- Passes the thrust of a bevel gear along a shaft to the bearing behind it, in a robot's wrist.
- Datum: the front face of that bearing, 17 x 30 x 7. Its inner ring is about 21.5 mm across at the face, and the outer ring turns at another speed.
- The shim behind the bevel gear lies 29.5 mm from the datum.
- The shaft is 17.01 mm across, and everything here turns with it at up to 2,090 rpm.
- A crossing gear's teeth come within 20 mm of the shaft's axis.
- Thrust: up to 400 N.
- Surrounded by grease. Fitted by hand, 3,000 a year.

The bearing's inner ring limits the outside. At 21 mm the sleeve presses on that ring alone and can't rub on the outer one, and it clears the crossing gear by 9.5 mm. A 17.1 mm bore slides over the shaft by hand.

The length of 29.5 mm fills the gap, and the shim, which is chosen to suit, sets the gear's exact position. All four edges have 0.5 mm chamfers, which leave an end face about 0.95 mm wide. On its 57 mm² the 400 N is 7 MPa, so plain C45 will do without hardening. It is turned from tube, which leaves little to bore out, and blackened.

The part in CadQuery (millimetres):

```python
"""Shaft sleeve."""

import cadquery as cq

LEAD_IN = 0.5
PLAY = 0.1

result = (
    cq.Workplane("XY")
    .circle(21 / 2)
    .circle((17 + PLAY) / 2)
    .extrude(29.5)
    .edges("%CIRCLE")
    .chamfer(LEAD_IN)
)
```
